Please design the cover of a wiring box on a round camera column, Ø130. Heights count from the box's lower edge, depths from the column's axis.

Two solid end blocks are already on the column, at heights 0 to 12 and 126 to 138. They are 39 wide and reach out to 96, where their upright edges are rounded to 2 mm. Each has two M3 threads in its outer face, at ±6 from the centre line and at mid-height.

The cover also carries two things. A terminal block, 26 wide, 34 high and 24 deep, hangs inside its front at height 64, on M3 screws 12 above and below. An M12 cable gland goes through one side at height 112, depth 79.

It comes off for wiring, in sight of the public. We make twelve a year.

The end blocks close top and bottom, so the cover only has to wrap three sides. That is a channel with two bends: laser-cut from 2 mm 5052-H32, which bends without cracking, then tumbled and powder-coated because hands and cameras meet it.

Outside it is 44 wide, inside 40, so it slides over the 39 mm blocks with 0.5 mm to spare on each side. It is 138 high, flush with both blocks. The inside bend radius is 2 mm. The side edges stop at 62.5 from the axis, at least 0.6 mm short of the round column, so they don't scratch it.

All holes are cut flat, before bending: four of 3.4 mm for the blocks, two more on the centre line for the terminal block, and one of 12.4 mm for the gland. Terminals and gland come away with the cover, which puts the wiring in the open.

The part in build123d (millimetres):

```python
"""Box cover."""

from functools import cache
from build123d import *

MIDDLE_FLAT_R = 50
UPPER_FLAT_R = 37
WAY_UP = 0.5
ROLLER_TO_WAY = 9
ROLLER_IN = 3
GUIDE_GAP = 0.5
LOWER_SEAT_R, MIDDLE_SEAT_R = (r + WAY_UP + ROLLER_TO_WAY + ROLLER_IN - GUIDE_GAP for r in (MIDDLE_FLAT_R, UPPER_FLAT_R))
BOX_W = 44
BOX_R = 98
BOX_Z0 = 434
BOX_Z1 = 572
BOX_T = 2
BOX_END_T = 12
BOX_COVER_SCREW_Y = 6
BOX_COVER_R = LOWER_SEAT_R + 0.5
BOX_END_ZS = (BOX_Z0 + BOX_END_T / 2, BOX_Z1 - BOX_END_T / 2)
BOX_GLAND, TERMINAL_Z, LOOP_GLAND_Z = (79, 0), 498, 546
TERMINAL_SCREW_ZS = (TERMINAL_Z - 12, TERMINAL_Z + 12)
CLEARANCE = {3: 3.4, 4: 4.5, 5: 5.5, 6: 6.6, 8: 8.4, 12: 13.5}


def along_y(side, x, y, z):
    """A place on a side that faces along y: +y for side 1, -y for side -1."""
    return Pos(x, y, z) * Rot(-90 * side, 0, 0)


def along_x(side, x, y, z):
    return Pos(x, y, z) * Rot(0, 90 * side, 0)


UNDER_FACE = (Align.CENTER, Align.CENTER, Align.MAX)


def holes(places, d, depth):
    """Plain or tapped holes; a thread is drawn at its major diameter."""
    with Locations(*places):
        Cylinder(d / 2, depth, align=UNDER_FACE, mode=Mode.SUBTRACT)


def outline(plane, *corners):
    """A closed outline on a plane; a corner is (x, y) or (x, y, radius)."""
    with BuildSketch(plane) as sketch:
        Polygon(*[c[:2] for c in corners])
        for x, y, radius in [c for c in corners if len(c) == 3]:
            fillet(sketch.vertices().sort_by_distance((x, y, 0))[0], radius)
    return sketch.sketch


BOX_COVER_SCREWS = [(s * BOX_COVER_SCREW_Y, z) for s in (-1, 1) for z in BOX_END_ZS]


@cache
def make_box_cover():
    """x from the column's axis, z from its lower edge."""
    y, t, x0 = BOX_W / 2, BOX_T, BOX_COVER_R
    with BuildPart() as p:
        extrude(outline(Plane.XY, (x0, -y), (BOX_R, -y, 2 * t), (BOX_R, y, 2 * t), (x0, y), (x0, y - t), (BOX_R - t, y - t, t), (BOX_R - t, t - y, t), (x0, t - y)), BOX_Z1 - BOX_Z0)
        holes([along_x(1, BOX_R, y, z - BOX_Z0) for y, z in BOX_COVER_SCREWS + [(0, z) for z in TERMINAL_SCREW_ZS]], CLEARANCE[3], t)
        holes([along_y(1, BOX_GLAND[0], BOX_W / 2, LOOP_GLAND_Z - BOX_Z0)], 12.4, t)
    return p.part


result = make_box_cover()
```
